Two parallel arms carry the axle of an AGV wheel module, and a sideways push at the wheels tries to bend one arm more than the other. Design the piece that ties them together, so that both share the push. At the worst it is 4.4 kN at the floor, when one wheel is about to lift.

The arms' inner faces are 110 mm apart. Each arm is 11.5 mm thick and has a 6.6 mm hole for a sunk M6 × 25 screw, on a common axis. The hole is countersunk to 13.4 mm on both faces, so that one arm serves on either side. At the tighter of the two places a 25 mm shaft runs parallel, 35 mm away between centres. The arms swing on it, and the leading arm passes the push on there.

The piece sits in the open above a factory floor. Each module takes two, so the year's need is 400.

The length is given: 110 mm, with both ends square, because they set the arms parallel.

The diameter is my choice. A rod thinner than 13.4 mm would drop into the arm's countersink. At 24 mm, each end bears on a ring from 13.4 to 23 mm, which the screw pulls flat against the arm. Through it the bar passes thrust from arm to arm; even the whole 4.4 kN would press it with only 16 N/mm². It still clears the neighbouring shaft by 35 − 12 − 12.5, or 10.5 mm.

The bar is a strut, and does not make a stiff frame with the arms. At the worst push, 4.4 kN at the shaft, 35 mm past the bar, tips the joint with 154 N m, and a stiff frame would have to hold more, because the arm bends back between bar and axle. The M6 screw clamps with about 8 kN, and the thrust in the bar adds over half the push, which enters beyond the bar. Even if it added the whole 4.4 kN, the ring's edge, 11.5 mm out, would hold only 143 N m before the screw stretches further. The end then lifts on one side and pries at its screw, and the arms lean, so they must be strong enough without a frame's help.

Each end is tapped M6, 16 mm deep. The 25 mm screw passes 11.5 mm of arm and enters the bar by 13.5 mm, so it cannot bottom before it clamps.

Bright C45 bar already has a good outside, so the lathe only faces, chamfers and taps the ends. The two ends are alike, and the bar fits either way round. How much of the side push it takes over should be measured on a loaded axle, and the screws checked for slack afterwards.

The part in CadQuery (millimetres):

```python
"""Spacer bar."""

import cadquery as cq

EDGE = 0.5  # lead-in on bores and shaft ends
ARM_X = 55
SPACER_D = 24
END_TAP = 16

# A bar that is the same at both ends, each tapped M6
bar = (
    cq.Workplane("XY")
    .cylinder(2 * ARM_X, SPACER_D / 2)
    .faces(">Z")
    .workplane()
    .hole(6, END_TAP)
    .faces("<Z")
    .workplane()
    .hole(6, END_TAP)
    .faces("<Z or >Z")
    .edges()
    .chamfer(EDGE)
)

result = bar
```
